Each forearm of a toy robot carries a small pistol. It is hidden behind the car's door while the toy is closed, and shows when the arm swings out. Two per toy makes 400,000 a year, and one shape should serve left and right.

The forearm is a flat ABS plate. Datum is the upper of two 2 mm pegs on its outer face; the lower peg is 4.2 mm below. Both stand 2.2 mm out. The plate ends 3 mm ahead of the pegs, in the direction of the muzzle, and the space is free for 30 mm from the datum.

Behind the pegs, a 4.8 mm screw boss is centred 7 mm back and 2.1 mm down. The door's inner face is at least 5.5 mm from the forearm.

It is a toy for children from 3 years, so no sharp points, and it must not come off by pulling or in a drop.

A shape that is the same on both faces fits either arm, so I make a flat pistol, 2.2 mm thick, with its parting line in the middle plane. That is also the length of the pegs, which end flush, and it leaves over 3 mm to the door.

Two holes of 2.05 mm take the pegs. Two pegs stop it from turning, and solvent cement holds it, since both pieces are ABS. The pull test will show whether the bond is enough.

The pistol is 24 mm long and 9.2 mm high. It reaches 21 mm ahead of the pegs but only 3 mm behind them, clear of the screw boss. The barrel is 2.6 mm high and ends in a 3.4 mm muzzle with rounded corners, so there is no thin point.

Three grooves on each face, 0.4 mm deep, give it detail and leave 1.4 mm between them. It is injection moulded, with holes and grooves in the direction of draw and the gate at the butt.

CAD program (build123d, mm):

```python
"""Pistol. The muzzle points to +y, and z is up. The upper peg, the brief's datum, is at y = -6, z = 34.6; x = 0 is the middle plane."""

import math
from build123d import *

PISTOL_PEGS = [(-6, 34.6), (-6, 30.4)]


def flat(axis, at):
    """The sketch plane across that axis: (y, z) for "x", (x, z) for "y" and (x, y) for "z"."""
    return {"x": Plane.YZ.offset(at), "y": Plane.XZ.offset(-at), "z": Plane.XY.offset(at)}[axis]


def outline(points, grow=0):
    """A face through corners (u, v), rounded corners (u, v, radius) and points [(u, v)] on an arc."""
    spots = [Vector(*(p[0] if isinstance(p, list) else p[:2])) for p in points]
    if sum(a.cross(b).Z for a, b in zip(spots, spots[1:] + spots)) < 0:
        points, spots = points[::-1], spots[::-1]
    runs = []
    for k, (p, at) in enumerate(zip(points, spots)):
        if len(p) == 3:
            a, b = (spots[k - 1] - at).normalized(), (spots[(k + 1) % len(spots)] - at).normalized()
            half = math.radians(a.get_angle(b)) / 2
            runs += [(at + a * p[2] / math.tan(half), False), (at + (a + b).normalized() * p[2] * (1 / math.sin(half) - 1), True), (at + b * p[2] / math.tan(half), False)]
        else:
            runs.append((at, isinstance(p, list)))
    edges = []
    for k, (at, on_arc) in enumerate(runs):
        after, arc_next = runs[(k + 1) % len(runs)]
        if on_arc:
            edges.append(Edge.make_three_point_arc(runs[k - 1][0], at, after))
        elif not arc_next:
            edges.append(Edge.make_line(at, after))
    wire = Wire(edges)
    return Face(wire.offset_2d(grow, kind=Kind.INTERSECTION) if grow else wire)


def prism(axis, points, start, end, draft=0, grow=0):
    """An outline extruded along an axis; with draft it narrows from start to end."""
    face = flat(axis, start) * outline(points, grow)
    way = Vector(*(end - start if a == axis else 0 for a in "xyz"))
    face = face if face.normal_at().dot(way) > 0 else -face
    return Solid.extrude_taper(face, way, draft) if draft else Solid.extrude(face, way)


def rod(axis, centre, d, start, end, draft=0):
    """A round boss or hole of diameter d at start; with draft it narrows toward end."""
    plane = Plane(flat(axis, start).from_local_coords(centre), z_dir=[end - start if a == axis else 0 for a in "xyz"])
    length = abs(end - start)
    return Solid.make_cone(d / 2, d / 2 - length * math.tan(math.radians(draft)), length, plane) if draft else Solid.make_cylinder(d / 2, length, plane)


def box(u0, u1, v0, v1, r=0):
    return [(u, v, r) if r else (u, v) for u, v in ((u0, v0), (u1, v0), (u1, v1), (u0, v1))]


PISTOL_T = 2.2

with BuildPart() as pistol:
    add(prism("x", [(-9, 28, 1), (-3.4, 28, 1), (-2.4, 32), (2, 32, 1), (3, 33.2), (12, 33.2), (12, 32.8), (15, 32.8, 0.4), (15, 36.2, 0.4), (12, 36.2), (12, 35.8), (6, 35.8), (5, 37.2), (-9, 37.2, 1)], -PISTOL_T / 2, PISTOL_T / 2))
    add([prism("x", box(y, y + 0.9, 33.6, 36.4), side * 0.7, side * 2) for y in (-2, 0, 2) for side in (1, -1)], mode=Mode.SUBTRACT)
    add([rod("x", at, 2.05, -2, 2) for at in PISTOL_PEGS], mode=Mode.SUBTRACT)

result = pistol.part
```
